- Carries one side of a 9 g camera in an aircraft's nose, damps vibration, and lets the pilot set the camera's tilt over 40° and lock it.
- Datum: the camera's side face, z = 0, on the tilt axis. A side plate stands from z = 5 to 8.5 mm.
- The plate has a hexagonal window, 14 mm across flats with 3 mm corner radii, centred on the axis.
- The camera has two M2 threads, 4.5 mm deep: one on the axis, one 4 mm below it. At mid-tilt the lower one faces the middle of a flat.
- Screws: M2 × 6, heads 3.5 mm across.
- Load: about 0.2 N in a hard climb, half the camera's.
- Outdoors, dry; 1,000 a year.

Damping and a friction lock both call for a soft, tough material, so I mould the insert in TPU. A hexagon can't turn in the plate's window. I make it 14.4 mm across flats, 0.4 mm oversize, so that it stays in by its own squeeze. A 17.5 mm flange fills the 5 mm between camera and plate and stops it being pushed through. The hexagon stands 0.5 mm proud, with a chamfer to lead it in.

The screw heads sit in a well on a 2.5 mm floor. A 6 mm screw then reaches 3.5 mm into the camera's 4.5 mm thread. The lower screw runs in an arc slot of 4 mm radius, 2.2 mm wide, whose ends stop the tilt after 40°. A 4 mm wide recess above it clears the moving head. Tightening both screws presses the floor against the camera and holds the angle.

CAD program (CadQuery, mm):

```python
"""Camera insert. z = 0 bears on the camera; the hexagon sits in the cheek."""

import math
import cadquery as cq

CHEEK_T = 3.5
M2_HOLE = 2.2
CHEEK_Y = 14.5  # inner face
CAMERA_MOST = 40
INSERT_AF, INSERT_R, INSERT_PRESS, INSERT_FLANGE, INSERT_PROUD, INSERT_WELL, INSERT_FLOOR = 14, 3, 0.4, 17.5, 0.5, 9, 2.5
LOCK_R = 4  # the second screw runs in an arc under the pivot
CAMERA_W = 19
DRAFT = 1


def polar(radius, angle):
    return radius * math.cos(math.radians(angle)), radius * math.sin(math.radians(angle))


def arc_slot(width, z, height, swing):
    start, end = 270 - swing / 2, 270 + swing / 2
    outer, inner = LOCK_R + width / 2, LOCK_R - width / 2
    return (
        cq.Workplane("XY", origin=(0, 0, z))
        .moveTo(*polar(outer, start))
        .threePointArc(polar(outer, 270), polar(outer, end))
        .tangentArcPoint(polar(inner, end), relative=False)
        .threePointArc(polar(inner, 270), polar(inner, start))
        .tangentArcPoint(polar(outer, start), relative=False)
        .close()
        .extrude(height)
    )


inside = CHEEK_Y - CAMERA_W / 2
length = inside + CHEEK_T + INSERT_PROUD

flange = (
    cq.Workplane("XZ")
    .polyline([
        (0, 0),
        (INSERT_FLANGE / 2 - inside * math.tan(math.radians(DRAFT)), 0),
        (INSERT_FLANGE / 2, inside),
        (0, inside),
    ])
    .close()
    .revolve(360, (0, 0), (0, 1))
)
hexagon = (
    cq.Workplane("XY", origin=(0, 0, inside))
    .polygon(6, (INSERT_AF + INSERT_PRESS) / math.cos(math.radians(30)))
    .extrude(length - inside)
    .edges("|Z")
    .fillet(INSERT_R)
    .faces(">Z")
    .chamfer(INSERT_PROUD)
)
well = (
    cq.Workplane("XZ")
    .polyline([
        (0, 0),
        (M2_HOLE / 2, 0),
        (M2_HOLE / 2, INSERT_FLOOR),
        (INSERT_WELL / 2 - 0.5, INSERT_FLOOR),
        (INSERT_WELL / 2, length),
        (0, length),
    ])
    .close()
    .revolve(360, (0, 0), (0, 1))
)
body = flange.union(hexagon).cut(well)

swing = CAMERA_MOST - math.degrees((M2_HOLE - 2) / LOCK_R)
for width, z in ((M2_HOLE, 0), (4, INSERT_FLOOR)):  # the lock screw's slot, and the room for its head
    body = body.cut(arc_slot(width, z, length, swing))

result = body
```
